The needle head of a plate washer hangs on an arm, and this slide carries the arm up and down. Origin: the lead screw's axis, level with the bushings' lower ends; y points to the head.

- Two ball bushings, 21 x 57, at x = ±24.
- An 8 mm screw passes through. Its nut carries a block 22 wide, rounded in front and running straight back to a guide. The block's top lifts the slide at z = 29, and must be free to sink away below.
- Arm: flat against y = 54, with M4 screws at x = -10 and 24 and 3 mm dowels at x = 7, all at z = 33 and 49.
- Home flag: two M3 screws from above at (-0.5, 36) and (-0.5, 44), z = 57.
- Hoses pass in front of y = 16, below z = 26. A fixed column stands at y = -21.
- Worst load: the head catches by its front edge while rising, 120 N at y = 214.
- 300 a year.

The bushings must stay parallel under 120 x 0.214 = 25.7 N m, so bores and arm face are cut in one block of 6061, milled and anodised.

The bushings themselves rely on a lower limit for the lift motor's current. The pair bears 22 N m, so at 0.33 A, which gives the 120 N, a caught head overloads it by 17% and can dent the balls' tracks. The main board's designer is therefore asked for shunts that cap this motor at 0.22 A. The screw then lifts with about 80 N, which gives 80 x 0.214 = 17.1 N m and is still ample for the 16 N that hang on it. The block and the arm's screws are still reckoned at the full 120 N.

The block is 57 high, the bushings' full length. Bores of 21.03 let them be bonded without force. Between them a pocket 23 wide and 29 deep takes the nut's block with 0.5 at each side. It is open below and behind, so the nut can sink away when the head is held up. That leaves walls of 2.0 to the bores, which the bonded steel bushings back up.

A nose 50 wide carries the arm. It starts at z = 26, over the hoses, and is 31 high. At the arm's face the caught head gives 120 x 160 = 19,200 N mm. About the nose's lower edge, that puts about 380 N on each upper M4 screw, in threads 9.5 deep. The dowels set the arm square.

CAD program (CadQuery, mm):

```python
"""Lift slide."""

import cadquery as cq

PITCH = {3: 0.5, 4: 0.7, 5: 0.8, 6: 1, 10: 1, 12: 1.5, 14: 1.5}
LEAD_IN = 0.4
DECK = 78
HEAD_Y = 318
KNOB_Y = -10
ARM_Z = 180
ARM_L = 100
ARM_ROWS = (15, 31)
ARM_SCREWS = [(z, x) for x in (-10, 24) for z in ARM_ROWS]
ARM_DOWELS = [(z, 7) for z in ARM_ROWS]
STROKE = 60
BUFFER_T = 2
DOWEL_GRIP = 0.02
FLAG_HOLES = [(-12, -9.5), (-4, -9.5)]
LIFT_Y = 154
LIFT_ROD_X = 24
LIFT_W = 74
LIFT_FRONT = 16
LIFT_FOOT_H = 22
BUSHING_D = 21
BUSHING_L = 57
LIFT_SLIDE_Z = DECK + LIFT_FOOT_H + BUFFER_T + STROKE
LIFT_NOSE_X, LIFT_NOSE_H = (-18, 32), 31
LIFT_FORK_X = 9
LIFT_FLAG_Y = 32
NUT_SEAT = 29
NUT_BLOCK_W = 22
NUT_TAIL = -28
NUT_ROOM = NUT_BLOCK_W + 1
NUT_BORE = 10.3


def tapped(places, d, depth):
    """A blind thread, with its tap drill two pitches deeper."""
    return places.cboreHole(d - PITCH[d], d, depth, depth + 2 * PITCH[d])


def led_in(places, d, depth):
    """A hole with a lead-in at its mouth."""
    return places.cskHole(d, d + 2 * LEAD_IN, 90, depth)


LIFT_FLAG = cq.Workplane(cq.Plane((LIFT_FORK_X, LIFT_FLAG_Y, BUSHING_L), (0, -1, 0), (0, 0, 1)))

nose, rise = HEAD_Y + KNOB_Y - ARM_L - LIFT_Y, ARM_Z - LIFT_SLIDE_Z
(left, right), w = LIFT_NOSE_X, LIFT_W / 2

# x, y and radius of each corner
corners = [
    (-w, -15, 3),
    (w, -15, 3),
    (w, LIFT_FRONT - 8, 10),
    (right, LIFT_FRONT + 2, 10),
    (right, nose, 1),
    (left, nose, 1),
    (left, LIFT_FRONT, 9),
    (-w, LIFT_FRONT, 3),
]
body = cq.Workplane("XY").polyline([(x, y) for x, y, r in corners]).close().extrude(BUSHING_L)
for x, y, r in corners:
    body = body.edges(cq.selectors.NearestToPointSelector((x, y, BUSHING_L / 2))).fillet(r)

# the hoses pass under the nose
body = body.cut(
    cq.Workplane("XY")
    .box(2 * w + 1, nose - LIFT_FRONT, BUSHING_L - LIFT_NOSE_H, centered=False)
    .translate((-w, LIFT_FRONT, 0))
)

top = cq.Workplane("XY", origin=(0, 0, BUSHING_L))
body = body.copyWorkplane(top).pushPoints([(0, 0)]).hole(NUT_BORE, BUSHING_L)
body = led_in(
    body.copyWorkplane(top).pushPoints([(LIFT_ROD_X, 0), (-LIFT_ROD_X, 0)]),
    BUSHING_D + 0.03,
    BUSHING_L,
)

# round about the screw, and straight toward the column;
# open below, so that the nut can sink away from it
body = body.cut(
    cq.Workplane("XY")
    .moveTo(-NUT_ROOM / 2, NUT_TAIL)
    .lineTo(NUT_ROOM / 2, NUT_TAIL)
    .lineTo(NUT_ROOM / 2, 0)
    .threePointArc((0, NUT_ROOM / 2), (-NUT_ROOM / 2, 0))
    .close()
    .extrude(NUT_SEAT)
)

body = tapped(body.copyWorkplane(LIFT_FLAG).pushPoints(FLAG_HOLES), 3, 6.5)

arm_face = cq.Workplane("ZX", origin=(0, nose, rise))
body = tapped(body.copyWorkplane(arm_face).pushPoints(ARM_SCREWS), 4, 9.5)
body = led_in(body.copyWorkplane(arm_face).pushPoints(ARM_DOWELS), 3 - DOWEL_GRIP, 7)

result = body
```
